- Joins the rim of a plastic housing cover to the frame plate that it closes on.
- Datum: the line where the cover's inner face meets the frame's outer face. From there the cover's wall rises off the frame and leans 3° inward.
- The wall is 2.5 mm thick. It has a 5.5 mm hole, 12 mm above the frame, for an M4 screw from outside.
- The frame is 5 mm aluminium and can be tapped. The space inside the cover is free.
- The cover is taken off for service, when nobody can reach behind the wall to hold a nut.
- A hand may push the cover with 50 N at one bracket.
- Damp air, with cloths and vinegar outside.
- Three per machine, 600 a year.

The screw needs a thread that stays on the frame, so an angle with a tapped leg does the job. It is laser-cut and bent from 2 mm stainless 304, 22 mm wide.

The leg is bent 3° past square so that it lies flat on the leaning wall. Bent to 90°, it would touch at one edge and the screw would pull the cover crooked. The M4 thread sits 12 mm above the frame, and the cover's 5.5 mm hole takes up what the forming strays.

The foot reaches 20 mm inward. Its two 4.5 mm holes lie 12 mm apart and 14 mm from the wall, where a driver can reach them, and two screws keep the bracket from turning. A 50 N push bends the leg with 50 × 12 / 14.7 = 41 MPa, about a fifth of the steel's yield.

The model, in CadQuery:

```python
"""Cover bracket. z = 0 lies on the frame, and its leg follows the draft of the cover's wall at x = 0."""

import math
import cadquery as cq


def polar(start, length, degrees):
    return start[0] + length * math.cos(math.radians(degrees)), start[1] + length * math.sin(math.radians(degrees))


CLEAR = {3: 3.4, 4: 4.5, 5: 5.5, 6: 6.6, 10: 11}  # clearance holes
SHEET = 2
RIGHT_LIP = 120
WALL, DRAFT = 2.5, 3
COVER_SCREW_X = 150
BAY = 133
FRAME_T = 5
OUTSIDE = BAY + FRAME_T
COVER_INSET = WALL + (OUTSIDE - RIGHT_LIP) * math.tan(math.radians(DRAFT))
COVER_FOOT = [(-14, -6), (-14, 6)]

leg = polar((0, 0), 19, 90 + DRAFT)
inner = (-SHEET * math.tan(math.radians(90 + DRAFT) / 2), SHEET)  # inside corner of the bend

# The plane of the screw hole on the cover's drafted outer face
seat = cq.Plane(
    origin=(COVER_INSET - (COVER_SCREW_X - RIGHT_LIP) * math.tan(math.radians(DRAFT)), 0, COVER_SCREW_X - OUTSIDE),
    xDir=(0, 1, 0),
    normal=(leg[1], 0, -leg[0]),
)

bracket = (
    cq.Workplane("XZ")
    .polyline([(-20, 0), (0, 0), leg, polar(leg, SHEET, 180 + DRAFT), inner, (-20, SHEET)])
    .close()
    .extrude(11, both=True)
    .edges(cq.selectors.NearestToPointSelector((0, 0, 0)))
    .fillet(2 * SHEET)
    .edges(cq.selectors.NearestToPointSelector((inner[0], 0, inner[1])))
    .fillet(SHEET)
)
foot_holes = cq.Workplane("XY").pushPoints(COVER_FOOT).circle(CLEAR[4] / 2).extrude(SHEET)
screw_hole = cq.Workplane(seat).circle(4 / 2).extrude(-(2 * WALL + SHEET))

result = bracket.cut(foot_holes).cut(screw_hole)
```
